Live bars and sense wires lie on top of each row of cells in our battery module, under an earthed steel lid. We need a cover over them that insulates for 1000 V DC and lets gas from a failed cell escape upward.

Sizes are from the row's middle. The cells take up 438 x 148 mm. The cover rests on four level ribs, 1.5 mm wide at the top and 433 mm long, at ±14.5 and ±71.2 mm across the row. The inner two form the gas duct, and the wires run outside them. Eleven cell vents, 12 x 20 mm with the long side across the row, lie along the middle at 40 mm pitch. The highest live metal is 3 mm below the ribs' tops. A steel rail, 36 mm wide, is screwed down over the middle, with a 14 x 22 mm opening above each vent. Posts and the next row limit the room to 450 x 155 mm. It must be flame retardant. Plan for 200,000 a year.

The highest live metal is only 3 mm below the ribs, so air alone is a poor barrier to the rail and lid. I cover the whole row with solid film, 0.5 mm of flame-retardant polycarbonate. The ribs carry it, so it needs no stiffness of its own and takes almost no height.

At 439 x 148 mm it covers every cell and reaches about 2 mm past the outer ribs, so both long edges are supported.

A slot lies over each vent, 14 x 22 mm, the same as the rail's openings. That leaves 1 mm all round the vent, so the film doesn't hold back the gas. Each slot ends 2.75 mm short of the inner ribs. Gas therefore goes straight from duct to rail, and the film stays closed over wires and bars. Between slots, 26 mm of film remains.

The part is flat, so outline and slots are cut together on a steel-rule die.

CAD program (CadQuery, mm):

```python
"""Row cover."""

import cadquery as cq

cells = 11
cell_t = 38
cell_w = 148
pad_gap = 2
film = 0.5
pitch = cell_t + pad_gap
row_l = cells * pitch - pad_gap + 2 * film
vent = (14, 22)

result = (
    cq.Workplane("XY")
    .rect(row_l, cell_w)
    .extrude(film)
    .edges("|Z")
    .fillet(2)
    .faces(">Z")
    .workplane(origin=(0, 0, 0))
    .rarray(pitch, 1, cells, 1)
    .slot2D(vent[1], vent[0], 90)
    .cutThruAll()
)
```
